A display head turns on top of a pipette's handle, and the neck joins the two. Datum: the handle's top face on the turning axis, z up, y forward.

- Handle: two shells close round the neck. The top wall is 2.3 mm thick with a 21.5 mm bore, and both its faces fall by 0.012 mm per mm toward the left and right sides; a lower deck at z = -10.7 to -9.4 has a 21.4 mm bore. A 1.5 mm rubber cord, 19 mm inside, gives the turning friction, about 150 N·mm.
- End stops: ±60°, by faces beyond radius 12.3 mm at z = -4.5 to -1.5. They lie 3 mm past the radial lines at ±60° from the rear.
- Head: its flat back crosses the axis at z = 9.65 and rises forward at 33°. Four 2.2 mm screws enter 6.1 mm, square to it, at x = ±8.8, and 5 mm down and 1.8 mm up the slope from the axis.
- Eight leads of 0.9 mm pass through.

The yearly quantity is 4,000.

Two bearings well apart keep the head from rocking. A groove of 19 mm root diameter takes the top wall between 24 mm collars, and a 21.2 mm spigot reaches down to z = -11.2, through the lower deck. At the edge of the bore the groove is 2.54 mm wide, and the wall, which falls 0.13 mm to the sides there, takes up 2.43 mm. That leaves 0.11 mm of play; with a groove 0.1 mm narrower it would be 0.01 mm, and moulded parts would bind. The lug's top lies low enough to clear the wall by 0.13 mm at the end stops, where the wall above it is lowest. In the groove the cord has 1.25 mm of room, so it is squeezed by 0.25 mm and holds the angle.

A lug 6 mm wide at the rear, out to a radius of 14.4 mm, meets the stop faces at ±60°. The top is cut at 33° to seat the head.

The leads have a bore of about 16 mm. Left round, it would almost break into the screw holes, so two flats 13 mm apart leave about 1.4 mm of wall there. The pilot holes are 1.7 mm across and 6.7 mm deep.

I mould it in PC-ABS, in a split tool with slides for bore and seat. The slanted screw holes are drilled in a jig.

CAD program (CadQuery, mm):

```python
"""Neck."""

import math
import cadquery as cq

DRAFT = 0.7
TOP = 181
TOP_WALL = 2.3
PILOT = 1.7
LUG_W = 6
NECK_Y = -6
NECK_D = 24
NECK_GROOVE = 19
NECK_BORE = 15.5
NECK_FLATS = 13
NECK_SPIGOT = 21.2
NECK_DEPTH = 11.2
TILT, HEAD_Y, HEAD_Z = 33, 2, 218.5
BACK = -19
SIN, COS = math.sin(math.radians(TILT)), math.cos(math.radians(TILT))
NECK_SEAT_Y = (NECK_Y - HEAD_Y + BACK * SIN) / COS
NECK_SCREWS, NECK_HOLE_L = [(s * 8.8, NECK_SEAT_Y + y) for y in (-5, 1.8) for s in (1, -1)], 6.7


def turned(*profile):
    """A round solid about Z from corners (diameter, z)."""
    return cq.Workplane("XZ").polyline([(d / 2, z) for d, z in profile]).close().revolve(360, (0, 0), (0, 1))


# the back of the head, seen from the neck
neck_seat = cq.Plane(
    origin=(0, HEAD_Y - NECK_Y - BACK * SIN, HEAD_Z - TOP + BACK * COS),
    xDir=(1, 0, 0),
    normal=(0, -SIN, COS),
)

low = -TOP_WALL - 0.2  # leaves the sloping top wall 0.11 mm of play in the groove
neck = turned((0, -NECK_DEPTH), (NECK_SPIGOT, -NECK_DEPTH), (NECK_SPIGOT, low - 2.15), (NECK_D, low - 2), (NECK_D, low - 0.07), (NECK_GROOVE, low + 0.1),
              (NECK_GROOVE, -0.03), (NECK_D, 0.14), (NECK_D, 20), (0, 20))

# the bore has two flats, which leave a wall round the screws
bore = turned((0, -NECK_DEPTH), (NECK_BORE + 0.5, -NECK_DEPTH), (NECK_BORE - 0.1, 20), (0, 20))
lean = math.tan(math.radians(DRAFT))
flats = (
    cq.Workplane("XZ")
    .polyline([(side * (NECK_FLATS / 2 - h * lean), 8 + h) for side, h in ((-1, -35), (1, -35), (1, 15), (-1, 15))])
    .close()
    .extrude(30, both=True)
)
neck = neck.cut(bore.intersect(flats))

# stop lug
lug = cq.Workplane("XY").box(LUG_W, 3.4, 1.9, centered=(True, False, False)).translate((0, -NECK_D / 2 - 2.4, low - 2))
neck = neck.union(lug)

neck = neck.cut(cq.Workplane(neck_seat).rect(100, 100).extrude(50))

pilot = turned((0, 0), (PILOT, 0), (PILOT, -NECK_HOLE_L), (0, -NECK_HOLE_L - 0.5)).val()
screws = cq.Workplane(neck_seat).pushPoints(NECK_SCREWS).eachpoint(lambda loc: pilot.moved(loc), True)
neck = neck.cut(screws)

result = neck
```
